Rear housing of a flat hip motor. Datum: motor axis and the joint face with the drive's base; heights rise from that face, in mm.

- Base: pilot 79.96 diameter, 1 high. Six M3 screws on a circle of 87, every 60° from 30°, reach 4.5 past the joint; three M2.5 at 60°, 180° and 300° reach 3.5. The M3 also hold the whole drive to its mounting plate, against 12 N m.
- Rotor: 79 diameter, top at 25; its 8 mm shaft end reaches 35.
- Shaft bearing: 8 × 16 × 5, from 27.6 to 32.6, with a wave washer above it, 0.9 high when squeezed, 20 N.
- Circuit board: on three 3 mm spacers, M3, 12 from the axis, first at 30°. It reads a magnet in the shaft's end.
- Motor leads leave at 240°, sealed.
- 240 a year.

Bearing seat and pilot bore must run true to each other, or the rotor rubs: it has only 0.5 mm of air round it. Both open toward the joint, so they are turned in one chucking; a second one turns the boss's side. The material is 6061-T6, from a sawn slug.

Wall and floor are 1.5 mm thick, since only the 20 N preload and the rotor's small side loads act there. The central boss, 31 mm across, holds the bearing. Its shoulder lies 33.5 mm above the joint and backs the wave washer. A 13 mm opening lets the shaft end reach the sensor. Three M3 threads in the boss carry the board.

The flange is 5 mm thick, which gives the six M3 screws their 4.5 mm of thread. At 12 N m each carries 12,000 / (43.5 × 6) = 46 N. Between the screws it is milled back to a radius of 42 mm to save mass.

A 5 × 5 mm notch at 240° takes the leads and their rubber seal, in a wider lug.

The part in CadQuery (millimetres):

```python
"""Drive cup, the motor's rear housing. z runs up the motor's axis; the joint face lies at z = 20.5 (CUP_Z), so take 20.5 off for heights above it."""

import math
import cadquery as cq

LEAD = 0.3  # lead-in chamfer
BEARING_FIT = 0.01
REAR_BEARING = (8, 16, 5)
CUP_SHOULDER = 54
DRIVE_D = 95
DRIVE_SCREW_R = 43.5
CUP_Z = 20.5
CUP_BORE = 80
CUP_D = 83
CUP_FLANGE = 5
CUP_FLOOR, CUP_FLOOR_T, CUP_BOSS_D, CUP_TOP = 47, 1.5, 31, 55
PLATE_SCREW_ANGLES, CUP_SCREW_ANGLES = range(30, 390, 60), (60, 180, 300)
LUG_W, LUG_ROOT_R, LUG_FILLET = 8, 42, 4  # the flanges of base and cup are cut back between their screws
LEAD_ANGLE = 240
LEAD_NOTCH = (5, 5)
DRIVER_SCREW_R = 12
DRIVER_SCREW_ANGLES = (30, 150, 270)


def polar(r, degrees):
    return r * math.cos(math.radians(degrees)), r * math.sin(math.radians(degrees))


def chamfered(profile):
    """The corners (r, z) of a turned profile; a third number breaks that corner."""
    points = []
    for before, corner, after in zip(profile[-1:] + profile[:-1], profile, profile[1:] + profile[:1]):
        for other in (before, after) if len(corner) > 2 else ():
            step = corner[2] / math.dist(corner[:2], other[:2])
            points.append((corner[0] + (other[0] - corner[0]) * step, corner[1] + (other[1] - corner[1]) * step))
        points += [corner] * (len(corner) == 2)
    return points


def turned(profile):
    return cq.Workplane("XZ").polyline(chamfered(profile)).close().revolve(360, (0, 0), (0, 1))


CUP_PROFILE = [(CUP_BORE / 2, CUP_Z, LEAD), (DRIVE_D / 2, CUP_Z, LEAD), (DRIVE_D / 2, CUP_Z + CUP_FLANGE, LEAD), (CUP_D / 2, CUP_Z + CUP_FLANGE),
               (CUP_D / 2, CUP_FLOOR + CUP_FLOOR_T, 0.8),
               (CUP_BOSS_D / 2, CUP_FLOOR + CUP_FLOOR_T), (CUP_BOSS_D / 2, CUP_TOP, LEAD), (6.5, CUP_TOP), (6.5, CUP_SHOULDER),
               ((REAR_BEARING[1] + BEARING_FIT) / 2, CUP_SHOULDER), ((REAR_BEARING[1] + BEARING_FIT) / 2, CUP_FLOOR, 0.5), (CUP_BORE / 2, CUP_FLOOR)]


def flange_blank():
    """A lug at each screw, and a wider one round the leads' notch."""
    # the cylinder's seam is turned into a lug, so that only the lugs' corners are left to fillet
    blank = cq.Workplane().circle(LUG_ROOT_R).extrude(CUP_TOP).rotate((0, 0, 0), (0, 0, 1), PLATE_SCREW_ANGLES[0])
    for angle, width in [(a, LUG_W) for a in (*PLATE_SCREW_ANGLES, *CUP_SCREW_ANGLES)] + [(LEAD_ANGLE, LUG_W + 2)]:
        lug = cq.Workplane().box(DRIVE_D / 2 + 1, width, CUP_TOP, centered=(False, True, False))
        blank = blank.union(lug.rotate((0, 0, 0), (0, 0, 1), angle))
    return (
        blank.edges("|Z")
        .filter(lambda e: math.hypot(e.Center().x, e.Center().y) < DRIVE_D / 2)
        .fillet(LUG_FILLET)
    )


DRIVER_HOLES = [polar(DRIVER_SCREW_R, a) for a in DRIVER_SCREW_ANGLES]

cup = turned(CUP_PROFILE).intersect(flange_blank())
for d, angles in ((3, PLATE_SCREW_ANGLES), (2.5, CUP_SCREW_ANGLES)):
    cup = cup.cut(
        cq.Workplane(origin=(0, 0, CUP_Z))
        .pushPoints([polar(DRIVE_SCREW_R, a) for a in angles])
        .circle(d / 2)
        .extrude(CUP_FLANGE)
    )
cup = cup.cut(
    cq.Workplane(origin=(0, 0, CUP_FLOOR)).pushPoints(DRIVER_HOLES).circle(3 / 2).extrude(CUP_TOP - CUP_FLOOR)
)
cup = cup.cut(  # the motor's leads leave here
    cq.Workplane()
    .box(12, *LEAD_NOTCH, centered=(True, True, False))
    .translate((DRIVE_SCREW_R, 0, CUP_Z))
    .rotate((0, 0, 0), (0, 0, 1), LEAD_ANGLE)
)

result = cup
```
